This beam carries two rotors, one at each end, 207 mm either side of a drone's centreline. A central joint grips it out to 58 mm each side and is pinned to it with 4 mm pins at ±33 mm. The motor mounts slide over its ends, from 136 to 185 mm, and each has an M3 cross bolt at 164 mm; pins and bolts all run fore and aft. Collars for side braces, 14 mm wide, sit at ±100 mm. All joints are bonded as well, in 20.4 mm bores. Each rotor lifts up to 32 N, and a knock can bring 60 N up or down at 444 mm from the centreline, or at 246 mm ahead of the beam. With two per aircraft, 80 are made a year.

A round tube suits a beam that is both bent and twisted, and it slides straight into its joints. 20 mm outside with a 0.8 mm wall has a section modulus of 223 mm³. The outer knock bends it most, at the edge of the central joint: 60 N x 386 mm / 223 mm³ = 104 MPa, even if nothing else shares it. The knock ahead of the beam twists it with 15 N m, or about 33 MPa of shear. 7075-T6 takes several times both.

Aluminium is chosen over carbon because of the four cross holes: wound carbon tube tends to split where pins bear on it. The holes run fore and aft, on the neutral line for lift, where they weaken the tube least.

It is 370 mm long, so it fills both motor mounts to the end. Sawing, drilling in a jig and anodising finish it.

The part in CadQuery (millimetres):

```python
"""Crossbar, drawn from one end: z runs along it, the drone's centreline is at z = 185, and x runs fore and aft."""

import cadquery as cq

M3_PLATE = 3.2
CROSSBAR = (20, 0.8)
DOWEL = 4  # ISO 8752 spring pins, which clock the crossbar in its central joint and back up the bond
CROSS_Y = 185
TEE_DOWELS = (-35, 33, 30)  # only the second is used here: the crossbar's pins, either side of its middle
SEAT_BOLT_Y = 164
SIDES = (1, -1)


def tube(section, length, holes=()):
    """A sawn tube along z; holes: (height, diameter), right through along x."""
    part = cq.Workplane("XY").circle(section[0] / 2).circle(section[0] / 2 - section[1]).extrude(length)
    for z, d in holes:
        part = part.cut(cq.Workplane("YZ").center(0, z).circle(d / 2).extrude(section[0], both=True))
    return part


CROSSBAR_HOLES = [(CROSS_Y + s * y, d) for s in SIDES for y, d in ((SEAT_BOLT_Y, M3_PLATE), (TEE_DOWELS[1], DOWEL))]

result = tube(CROSSBAR, 2 * CROSS_Y, CROSSBAR_HOLES)
```
